Design the stopper for the filling hole of a small water tank. The tank sits at the rear of a robot vacuum cleaner that mops; the hole is in its underside, so the stopper is under water whenever the tank is in use.

Datum is the centre of the hole on the tank's outer face. The hole is 17 mm in diameter and 3 mm long, straight, in hard clear plastic. Inside there is free room 20 mm deep and 11 mm in radius. Outside, a finger recess in the tank's face starts 13 mm from the centre on one side; elsewhere the face is flat for 18 mm. Nothing may stand more than 5 mm out of that face, as sills pass below.

The head is 42 mm of water at most. Customers open it with wet fingers, several times a week, and must not lose their grip. 100,000 a year.

A head of 42 mm on a 17 mm hole pushes with only 0.1 N, so holding is easy; what matters is a tight fit in a short hole and an easy grip. Silicone seals against hard plastic without a separate ring and stands constant water.

The neck is 17.6 mm in diameter over the hole's 3 mm, so it is squeezed by 0.3 mm all round. Just beyond the hole a bead of 18.2 mm snaps behind the inner edge. From there the nose tapers to 14 mm, which finds the hole without aiming.

The plug is hollow from outside, with a wall of about 2.6 mm at the neck, so it gives way when pushed in or pulled.

A flange of 22 mm stops it on the tank's face and ends 2 mm short of the finger recess. A tab 7 mm wide reaches 17.5 mm from the centre for the fingers. Flat on the tank's face it would leave no gap for a wet finger, unless the plug happened to be turned toward the finger recess. So it slopes outward from just beyond the flange's edge, and the underside of its tip stands 3 mm off the face. Flange and tab are 1.5 mm thick, measured along the plug's axis; the tip thus stands 4.5 mm out, within the 5 mm allowed. It is pressed in a mould, and the soft bead strips out of the cavity.

CAD program (CadQuery, mm):

```python
"""Fill plug."""

import cadquery as cq

FILL_D = 17

r = FILL_D / 2
plug = (
    cq.Workplane("XZ")
    .polyline([
        (0, 11), (r - 1.5, 11), (r + 0.6, 3.6), (r + 0.3, 3), (r + 0.3, 0),
        (r + 2.5, 0), (r + 2.5, -1.5), (r - 2, -1.5), (r - 3, 9), (0, 9),
    ])
    .close()
    .revolve(360, (0, 0), (0, 1))
)

# pull tab; it slopes off the tank's face, so that a finger gets under its tip
side = (
    cq.Workplane("XZ")
    .polyline([(r + 1, 0), (r + 3, 0), (r + 9, -3), (r + 9, -4.5), (r + 3, -1.5), (r + 1, -1.5)])
    .close()
    .extrude(4, both=True)
)
tab = (
    cq.Workplane("XY", origin=(r + 5, 0, -5))
    .rect(8, 7)
    .extrude(6)
    .edges("|Z")
    .fillet(1.5)
    .intersect(side)
)

result = plug.union(tab)
```
